Electronics and batteries of a pipe robot sit on a floor plate between two bulkheads. One removable cover must close the top and both sides against contaminated dust.

Heights are from the floor's top face:
- Each bulkhead is 428 mm wide with straight sides up to 168 mm, then a half-round top of 214 mm radius.
- The bulkheads are 15 mm thick and 445 mm apart over their outer faces.
- Threads M5 stand in the middle of each bulkhead's edge: on both sides at 38 and 115 mm, and round the top at 12, 44, 77, 103, 136 and 168 degrees.
- The floor reaches 238 mm either side of the middle. It has five M5 threads a side, 229 mm out, at 28 mm from the rear bulkhead's outer face and every 100 mm from there.
- Soft gaskets lie in recesses in the bulkhead edges and the floor. They stand 0.9 mm proud of the edges and 1 mm proud of the floor.

One person lifts it off for service. It carries only the gaskets' pressure and is wiped down often. Three a year.

The shape is a single curve with two feet, so one sheet can make it without a seam to seal. It is cut flat by laser, both flanges are bent on the brake, and the arch is rolled last. At three a year that needs no tool of its own.

I use 2 mm 5052-H32. It takes a bend with a 2 mm inside radius, where 6061-T6 would be likely to crack. The hood weighs about 2.5 kg, easy for one person.

The inside follows the bulkheads at 214 mm radius. The flanges turn out to the floor's edge, 476 mm over both, and press on the floor gaskets.

Ten screws over each bulkhead and five along each flange keep the soft gaskets evenly pressed. All thirty holes are 6 mm for M5, because a rolled sheet does not land as exactly as the drilled bulkheads. Black paint gives a surface that wipes clean.

The model, in CadQuery:

```python
"""Hood. y runs up, with the floor's top face at y = 180; z runs aft from the front edge."""

from math import cos, radians, sin
import cadquery as cq

CLEAR = {3: 3.4, 4: 4.5, 5: 5.5, 6: 6.6, 8: 9, 10: 11}


def mirrored(*points):
    """The points and their images across x = 0."""
    return [(side * x, y) for x, y in points for side in (-1, 1)]


def polar(radius, angle, centre=(0, 0)):
    return centre[0] + radius * cos(radians(angle)), centre[1] + radius * sin(radians(angle))


DECK_Z, DECK_T, FLOOR_T, DECK_HALF_W = 160, 10, 10, 238
FLOOR_Z = DECK_Z + DECK_T + FLOOR_T
BODY_L, HOOD_R, HOOD_T, HOOD_BEND, ARCH_Z, BULKHEAD_T = 445, 216, 2, 2, 348, 15
ARCH_R = HOOD_R - HOOD_T
HOOD_SCREW_Z, HOOD_SCREW_ANGLES = (218, 295), (12, 44, 77, 103, 136, 168)
SILL_SCREWS = mirrored(*((229, 28 + 100 * k) for k in range(5)))
BULKHEAD_Y = (BULKHEAD_T / 2, BODY_L - BULKHEAD_T / 2)

top = FLOOR_Z + HOOD_T
bend_x, bend_y = HOOD_R + HOOD_BEND, top + HOOD_BEND  # centre of both radii of the bend
screw_d = CLEAR[5] + 0.5

hood = (
    cq.Workplane("XY")
    .moveTo(-DECK_HALF_W, FLOOR_Z)
    .lineTo(-bend_x, FLOOR_Z)
    .tangentArcPoint((-ARCH_R, bend_y), relative=False)
    .lineTo(-ARCH_R, ARCH_Z)
    .threePointArc((0, ARCH_Z + ARCH_R), (ARCH_R, ARCH_Z))
    .lineTo(ARCH_R, bend_y)
    .tangentArcPoint((bend_x, FLOOR_Z), relative=False)
    .lineTo(DECK_HALF_W, FLOOR_Z)
    .lineTo(DECK_HALF_W, top)
    .lineTo(bend_x, top)
    .tangentArcPoint((HOOD_R, bend_y), relative=False)
    .lineTo(HOOD_R, ARCH_Z)
    .threePointArc((0, ARCH_Z + HOOD_R), (-HOOD_R, ARCH_Z))
    .lineTo(-HOOD_R, bend_y)
    .tangentArcPoint((-bend_x, top), relative=False)
    .lineTo(-DECK_HALF_W, top)
    .close()
    .extrude(BODY_L)
)

# The hood's screws into the bulkheads: through both sides, then round the arch
hood = hood.cut(
    cq.Workplane("YZ")
    .pushPoints([(h, z) for h in HOOD_SCREW_Z for z in BULKHEAD_Y])
    .circle(screw_d / 2)
    .extrude(HOOD_R + 1, both=True)
)
for a in HOOD_SCREW_ANGLES:
    plane = cq.Plane(
        origin=(*polar(HOOD_R + 1, a, (0, ARCH_Z)), 0),
        xDir=(0, 0, 1),
        normal=(*polar(1, a), 0),
    )
    hood = hood.cut(
        cq.Workplane(plane)
        .pushPoints([(z, 0) for z in BULKHEAD_Y])
        .circle(screw_d / 2)
        .extrude(-(HOOD_T + 2))
    )

# Sill screws, down through the flanges
hood = hood.cut(
    cq.Workplane("XZ", origin=(0, top, 0))
    .pushPoints([(x, BODY_L - y) for x, y in SILL_SCREWS])
    .circle(screw_d / 2)
    .extrude(HOOD_T)
)

result = hood
```
